- One of two blades on a small quadcopter's rotor that turns clockwise seen from above.
- Datum: the blade's hinge post, vertical, 5.6 mm from the rotor axis; z = 0 midway between the hub's two plates.
- Post: 3.1 across. The plates leave 3.0 between them. The blade swings freely, straightens by spinning, and gives way when it hits something.
- Outward, the nearest fixed part stands 64 from the rotor axis. Below, the motor pod reaches up to z -5.6.
- Duty: each rotor lifts 0.37 N at 6,200 rpm; top speed is 8,000 rpm. Shaft torque in hover should stay near 3.3 mN m.
- Expect strikes on furniture, walls and fingers.
- 400,000 a year.

Strikes decide the material: nylon bends and recovers where a stiffer, more brittle plastic would chip. It also turns well on a plastic post.

Fingers need more than a soft material. At 8,000 rpm the tip passes at 0.0606 x 838 = 51 m/s, and at that speed square corners and sharp edges can cut. So the tip's two corners are rounded to 2 mm in plan. The leading and trailing edges and the tip's end are rounded to 0.25 mm in section, which is as much as the trailing edge, about 0.55 mm thick, has room for. Toward the root the blade is thicker and its edges are rounder. The program draws the tip's roundings in short flats, which the mould must blend into curves.

Lift at little torque wants a long blade. I make it 55 mm from post to tip, 60.6 from the rotor axis, which keeps about 3 mm from the nearest fixed part. The chord falls from 17 mm near the root to 8.6 at the tip, before its corners are rounded. Pitch falls from 18° to 13°, since the tip moves faster. The trailing edge dips 4.8 mm near the root and just clears the pod.

The eye is 5.8 mm across and 2.8 high, with a 3.3 mm bore, so it stays loose between the plates. At 8,000 rpm a blade of about 0.7 g, centred 29 mm out, pulls with 0.0007 x 0.029 x 838² = 14 N. The eye's two walls give 7 mm², so the stress is only 2 MPa. The mould's parting follows the twist.

CAD program (FreeCAD, mm):

```python
"""Blade CW."""

import math
import FreeCAD as App
import Part
from FreeCAD import Vector

PIN_D = 3.1
EYE_D = 5.8
EYE_H = 2.8
BLADE_L = 55
TIP_R, END_R = 2, 0.25  # the tip's corners in plan, and its end in thickness
EDGE_ROUND = 0.4  # radius of the edges over their thickness: 0.25 from the widest chord to the tip, more at the root
BLADE_ROWS = [(0.8, 2.2, 0, -2.2, -0.2, 0.3, 1.8, 1.6), (4.8, 3.6, 0.4, -4.2, -0.9, 0.5, 1.5, 1.1), (8, 4.6, 0.6, -11.5, -4.7, 1.1, 1.2, 0.65), (BLADE_L, 3.6, 0.7, -4.8, -1.2, 0.5, 0.75, 0.62)]


def blade_section(u, lead, lead_z, trail, trail_z, camber, thick, edge):
    middle = ((lead + trail) / 2, (lead_z + trail_z) / 2 + camber)
    r = EDGE_ROUND * edge
    tops, corners = [], []
    for s in (1, -1):  # back, face
        top = Vector(u, middle[0], middle[1] + s * thick / 2)
        circle = Part.Circle(Vector(u, lead, lead_z + s * edge / 2), top, Vector(u, trail, trail_z + s * edge / 2))
        center, radius = circle.Center, circle.Radius
        reach = radius - s * r  # both arcs bulge up, so the rounds lie inside the back's circle and outside the face's
        for y, inward in ((lead, -1), (trail, 1)):
            round_y = y + inward * r
            c = Vector(u, round_y, center.z + math.sqrt(reach**2 - (round_y - center.y) ** 2))
            on_arc = center + (c - center) * (radius / reach)
            on_end = Vector(u, y, c.z)
            outward = (on_arc - c) + (on_end - c)
            corners.append((on_arc, c + outward * (r / outward.Length), on_end))
        tops.append(top)

    back_lead, back_trail, face_lead, face_trail = corners
    curves = [
        Part.Arc(back_lead[0], tops[0], back_trail[0]),
        Part.Arc(*back_trail),
        Part.LineSegment(back_trail[2], face_trail[2]),
        Part.Arc(*reversed(face_trail)),
        Part.Arc(face_trail[0], tops[1], face_lead[0]),
        Part.Arc(*face_lead),
        Part.LineSegment(face_lead[2], back_lead[2]),
        Part.Arc(*reversed(back_lead)),
    ]
    return Part.Wire([curve.toShape() for curve in curves])


def tip_rows():
    """The blade's last rows. In short steps they round the tip's corners in plan and its end in thickness."""
    rows, start = [], BLADE_ROWS[-2][0]
    for turn in (0, 20, 40, 60, 70, 80, 90):
        from_side, from_end = TIP_R * (1 - math.cos(math.radians(turn))), TIP_R * (1 - math.sin(math.radians(turn)))
        part = 1 - from_end / (BLADE_L - start)
        u, lead, lead_z, trail, trail_z, camber, thick, edge = [a + (b - a) * part for a, b in zip(*BLADE_ROWS[-2:])]
        keep = 1 - 2 * from_side / (lead - trail)  # what the corners leave of the chord
        across, up = keep * (lead - trail) / 2, keep * (lead_z - trail_z) / 2
        y, z = (lead + trail) / 2, (lead_z + trail_z) / 2 + camber * (1 - keep**2)
        thin = 2 * (END_R - math.sqrt(END_R**2 - max(END_R - from_end, 0) ** 2))
        rows.append((u, y + across, z + up, y - across, z - up, camber * keep**2, thick - thin, thick - (thick - edge) * keep**2 - thin))
    return rows


def make_blade_ccw():
    blade = Part.makeLoft([blade_section(*row) for row in BLADE_ROWS[:-1] + tip_rows()], True, True)
    eye = Part.makeCylinder(EYE_D / 2, EYE_H, Vector(0, 0, -EYE_H / 2))
    bore = Part.makeCylinder((PIN_D + 0.2) / 2, 2 * EYE_H, Vector(0, 0, -EYE_H))
    return blade.fuse(eye).cut(bore)


result = make_blade_ccw().mirror(Vector(0, 0, 0), Vector(0, 1, 0))
Part.show(result)
```
